Eighty of these a year form the long top and bottom edges of fixed see-through guards, 2,110 mm wide overall, on a greenhouse machine. At each end the bar meets a 35 mm corner cube whose tongue, 13.5 × 25 mm and 35 mm long, enters it; along its length it holds the edge of a 4 mm clear sheet, which needs 12 mm of grip and 2 mm of room to grow. A person may lean on the middle of one bar with 300 N, square to the sheet.

With a 35 mm cube at each end, the bar is 2,110 − 70 = 2,040 mm long. One constant section can hold the sheet, take the tongues and carry the load, so it is sawn from a grooved 6063-T6 profile, which also stands wet air.

The section is 35 mm square. Its groove is 4.4 mm wide and 14 mm deep: 12 mm of grip plus 2 mm of room. The hollow behind the groove takes the tongue. Outer walls are 5 mm, groove walls 2.5 mm.

Across the sheet the second moment is about 93,000 mm⁴. Over 2,075 mm between corner centres, 300 N bends it 9 mm at 29 MPa, which springs back. The corner pieces do all the joining, so the bar has no holes.

The part in CadQuery (millimetres):

```python
"""Guard bar."""

import cadquery as cq

BAR, BAR_WALL = 35, 5
GROOVE_W = 4.4
GROOVE_DEEP = 14
GROOVE_WALL = 2.5
BAR_ROOM, BAR_BACK = BAR / 2 - BAR_WALL, BAR / 2 - GROOVE_DEEP - GROOVE_WALL
GUARD_W = 2110


def mirrored(points):
    return points + [(x, -y) for x, y in reversed(points)]


BAR_OUTLINE = mirrored([(BAR / 2 - GROOVE_DEEP, GROOVE_W / 2), (BAR / 2, GROOVE_W / 2), (BAR / 2, BAR / 2), (-BAR / 2, BAR / 2)])
BAR_VOID = mirrored([(BAR_BACK, GROOVE_W / 2 + GROOVE_WALL), (BAR_ROOM, GROOVE_W / 2 + GROOVE_WALL), (BAR_ROOM, BAR_ROOM), (-BAR_ROOM, BAR_ROOM)])
outside = GUARD_W

result = (
    cq.Workplane("XY")
    .polyline(BAR_OUTLINE).close()
    .polyline(BAR_VOID).close()
    .extrude((outside - 2 * BAR) / 2, both=True)
)
```
